Each leg of our walking toy hangs on two upright fabric hinges. On the leg's side the 0.1 mm fabric ends as a short tongue, bonded to the leg's upright wall. Left open, the tongue could peel, so cover it with a piece on its free face.

From the hinge line, the tongue runs to 3.4 mm, and the first 0.4 mm must stay bare to bend. It stands from 6 to 12.6 mm above the floor. The wall behind it is 0.5 mm polyester, starts at the same 0.4 mm, stays flat to 6 mm from the hinge line and ends 12.8 mm up. Another moving part passes from 13.2 mm up.

A caught toe loads the hinge with up to 6.4 N; normal running flexes it 20 times a second. We use 600,000 a year.

A plain rectangle does this: it clamps the tongue between two stiff sheets, so the load goes in as shear on both faces. The tongue has 3 × 6.6 = 20 mm² a face. At 6.4 N even one face sees only 0.32 MPa.

The cover begins exactly 0.4 mm from the hinge line, level with the wall's edge, so the fabric bends between matching edges on both sides. On the other three sides it overlaps the tongue: 0.2 mm at the far end, 0.3 mm below and 0.2 mm above. There the glue can run round the fabric's edge and reach the wall. The top stops at 12.8 mm with the wall, 0.4 mm under the moving part.

It is 0.25 mm PET, the same polymer as the wall, so one adhesive suits both. With 600,000 a year and no fold or hole, a steel-rule die is the natural tool.

The part in OpenSCAD (millimetres):

```openscad
// Wall skin.

$fn = 96;

SKIN = 0.25;
HALF_GAP = 0.4;  // bare fabric on each side of a hinge line
HINGE_LAP = 3;
HIP_Z = 15.5;
KNUCKLE_ARM = 2.3;  // how far the moving part above reaches below HIP_Z
WALL_TOP = HIP_Z - KNUCKLE_ARM - 0.4;
SWING_HINGE = [6, WALL_TOP - 0.2];  // from z to z

module span(x0, x1, y0, y1) {
    translate([x0, y0])
        square([x1 - x0, y1 - y0]);
}

// A flat of sheet about the XY plane.
module flat(thick) {
    linear_extrude(height = thick, center = true)
        children();
}

// It covers the fabric tongue on the leg's wall: x runs from the hinge line along the wall, y up from the floor.
module wall_outline() {
    span(HALF_GAP, HALF_GAP + HINGE_LAP + 0.2, SWING_HINGE[0] - 0.3, WALL_TOP);
}

flat(SKIN)
    wall_outline();
```
